A spraying drone's 4.1 kg battery, 150 mm wide, 195 mm long and 70 mm high, is swapped many times a day and must stay put in a 3 g landing; this part holds it on the flat deck, under a canopy that keeps the rain off. From the middle of the deck, four M3 screws lie at x ±67.7 and y ±83.3 mm, a 150 mm hatch gives access to the flight controller below, and two 20 mm straps cross the battery at y ±55 mm. Four more screws, whose heads stand 1.7 mm above the deck and are 5.7 mm across, lie at x ±38.3 and y ±100.3 mm. The battery rests on two foam pads, 110 by 40 by 5 mm, centred at y ±65 mm; 200 a year.

The pack must drop in without aim and then not slide, so I bend four lips up from one 1.5 mm sheet, 22 mm high and 2 mm clear of the battery on every side. The end lips are only 50 mm wide, which leaves the corners open, so nothing needs welding, the deck's other screw heads stay clear and water runs out.

At 3 g the battery pushes with 4.1 × 9.81 × 3 = 121 N. If one end lip took all of it 20 mm up, its bend would see about 130 MPa, under the roughly 190 MPa at which 5052-H32 yields, and the straps share the load. These pass through 25 by 4 mm slots in the side lips, so they pull close beside the pack.

The foam pads lift the battery 5 mm, clear of the screw heads beneath it. Between them a 112 by 80 mm window keeps the hatch usable with the battery out, and saves some weight.

CAD program (FreeCAD, mm):

```python
"""Battery tray."""

import math

import FreeCAD as App
import Part
from FreeCAD import Vector

CLEAR = {3: 3.4, 4: 4.5, 6: 6.6}  # ISO 273 medium
ARMS = 6
ARM_STEP = 360 / ARMS
CLAMP_SCREW = 17  # each tray screw lies this far to one side of one of the drone's arms
INNER_CLAMP = 106
BATTERY = (150, 195, 70)
BATTERY_PLAY = 2
SHEET_T, LIP_H, END_LIP, TRAY_WINDOW = 1.5, 22, 50, (112, 80)
BELT_Y = 55
BELT_W = 20
BELT_SLOT_Z = 13
BELT_SLOT = 4


def on_arm(k, r, across=0.0):
    """The point r along arm k and so far to its left."""
    a = math.radians(k * ARM_STEP)
    return r * math.cos(a) - across * math.sin(a), r * math.sin(a) + across * math.cos(a)


def round_bottom(half, length, z, height, r):
    """A block along Y from level z up, its two long bottom edges rounded."""
    block = Part.makeBox(2 * half, length, height, Vector(-half, -length / 2, z))
    edges = [e for e in block.Edges
             if abs(e.CenterOfMass.z - z) < 1e-6 and abs(e.CenterOfMass.y) < 1e-6]
    return block.makeFillet(r, edges)


def channel(half, length):
    """A bent sheet along Y with a lip on each side; its bends have the inside radius SHEET_T."""
    outside = round_bottom(half, length, 0, LIP_H, 2 * SHEET_T)
    inside = round_bottom(half - SHEET_T, length + 2, SHEET_T, LIP_H, SHEET_T)
    return outside.cut(inside)


def belt_slot(y):
    """A slot through both side lips, centred on y."""
    x, z, half, r = -TRAY_X, BELT_SLOT_Z, (BELT_W + 1) / 2, BELT_SLOT / 2
    a, b = Vector(x, y - half, z - r), Vector(x, y + half, z - r)
    c, d = Vector(x, y + half, z + r), Vector(x, y - half, z + r)
    wire = Part.Wire([
        Part.LineSegment(a, b).toShape(),
        Part.Arc(b, Vector(x, y + half + r, z), c).toShape(),
        Part.LineSegment(c, d).toShape(),
        Part.Arc(d, Vector(x, y - half - r, z), a).toShape(),
    ])
    return Part.Face(wire).extrude(Vector(2 * TRAY_X, 0, 0))


TRAY_HOLES = [on_arm(k, INNER_CLAMP, s * CLAMP_SCREW) for k, s in ((1, -1), (2, 1), (4, -1), (5, 1))]
TRAY_X, TRAY_Y, TRAY_END = BATTERY[0] / 2 + BATTERY_PLAY + SHEET_T, BATTERY[1] / 2 + BATTERY_PLAY + SHEET_T, 92

sides = channel(TRAY_X, 2 * TRAY_END)
ends = channel(TRAY_Y, END_LIP).rotated(Vector(0, 0, 0), Vector(0, 0, 1), 90)
tray = sides.fuse(ends).removeSplitter()

window = Part.makeBox(*TRAY_WINDOW, SHEET_T, Vector(-TRAY_WINDOW[0] / 2, -TRAY_WINDOW[1] / 2, 0))
window = window.makeFillet(15, [e for e in window.Edges if abs(e.CenterOfMass.z - SHEET_T / 2) < 1e-6])
holes = [Part.makeCylinder(CLEAR[3] / 2, SHEET_T, Vector(x, y, 0)) for x, y in TRAY_HOLES]
tray = tray.cut([window] + holes)

tray = tray.cut([belt_slot(-BELT_Y), belt_slot(BELT_Y)])

result = tray.removeSplitter()
Part.show(result)
```
